Each lifting rod of a sampling instrument finds its zero near the top of its stroke, where this part enters a slotted optical sensor.

Datum: the rear face of the holder at the rod's foot is y 0, positive to the rear; x 0 is the rod's axis; z 0 is midway between the screws, with the rod 5 mm below its upper stop.

- Two M2 threads in the holder at x −5, z ±3.5.
- The sensor is fixed to the carriage, centred at x 0, z 42.5, and 6 mm high. Its slot is 5 mm wide in x and runs from y 7.5 to 15.
- The carriage's rear face is at y 4 and must be passed freely.
- The light beam must be cut before the upper stop. Speed 300 mm/s.
- Solvent vapour; 600 a year.

The sensor sits well above the holder, so the part is an angle with a finger. The foot lies on the holder and takes both screws in 2.4 mm holes. The blade stands out 14 mm to the rear in the plane x 0, and from it a finger 5.5 mm wide rises to z 39.5.

The finger runs between y 8.5 and 14. That is 4.5 mm behind the carriage's face, 1 mm off the slot's floor, and 2 mm from each side wall. At z 39.5 it just reaches the sensor's lower edge. Over the last 5 mm of lift its tip climbs to 44.5, 2 mm past the sensor's centre, so it switches before the stop.

One laser-cut blank of 1 mm 304 stainless steel with a single bend gives all this and needs no coating. The screw holes lie close to the bend, so they are drilled after folding.

CAD program (FreeCAD, mm):

```python
"""Z flag."""

import math
import FreeCAD as App
import Part
from FreeCAD import Vector

REAR = Vector(0, 1, 0)


def grid(us, vs):
    return [(u, v) for u in us for v in vs]


def pair(middle, apart):
    return (middle - apart / 2, middle + apart / 2)


CLEAR = {1.6: 1.8, 2: 2.4, 3: 3.4, 4: 4.5, 5: 5.5, 6: 6.6}
FLAG_THICK = 1
Z_SENSOR_Z = 442
Z_FLAG_HOLES = grid([-5], (396, 403))


def block(xs, ys, zs):
    return Part.makeBox(xs[1] - xs[0], ys[1] - ys[0], zs[1] - zs[0], Vector(xs[0], ys[0], zs[0]))


def flag(foot, blade, width):
    """A strip along z: its foot lies on y = 0 toward -x, its blade stands in x = 0."""
    t = FLAG_THICK
    z = -width / 2
    inner, outer = t, 2 * t  # the inside radius is one thickness
    cx, cy = t / 2 - outer, outer
    c = math.sqrt(0.5)

    p1 = Vector(-foot, 0, z)
    p2 = Vector(cx, 0, z)
    p3 = Vector(t / 2, cy, z)
    p4 = Vector(t / 2, blade, z)
    p5 = Vector(-t / 2, blade, z)
    p6 = Vector(-t / 2, cy, z)
    p7 = Vector(cx, t, z)
    p8 = Vector(-foot, t, z)
    section = Part.Wire([
        Part.LineSegment(p1, p2).toShape(),
        Part.Arc(p2, Vector(cx + outer * c, cy - outer * c, z), p3).toShape(),
        Part.LineSegment(p3, p4).toShape(),
        Part.LineSegment(p4, p5).toShape(),
        Part.LineSegment(p5, p6).toShape(),
        Part.Arc(p6, Vector(cx + inner * c, cy - inner * c, z), p7).toShape(),
        Part.LineSegment(p7, p8).toShape(),
        Part.LineSegment(p8, p1).toShape(),
    ])
    return Part.Face(section).extrude(Vector(0, 0, width))


strip = flag(8, 14, 15)
strip = strip.fuse(
    block(pair(0, FLAG_THICK), (8.5, 14), (0, Z_SENSOR_Z - sum(z for _, z in Z_FLAG_HOLES) / 2 - 3))
).removeSplitter()
for x, z in grid([Z_FLAG_HOLES[0][0]], pair(0, Z_FLAG_HOLES[1][1] - Z_FLAG_HOLES[0][1])):
    strip = strip.cut(Part.makeCylinder(CLEAR[2] / 2, FLAG_THICK, Vector(x, 0, z), REAR))

result = strip
Part.show(result)
```
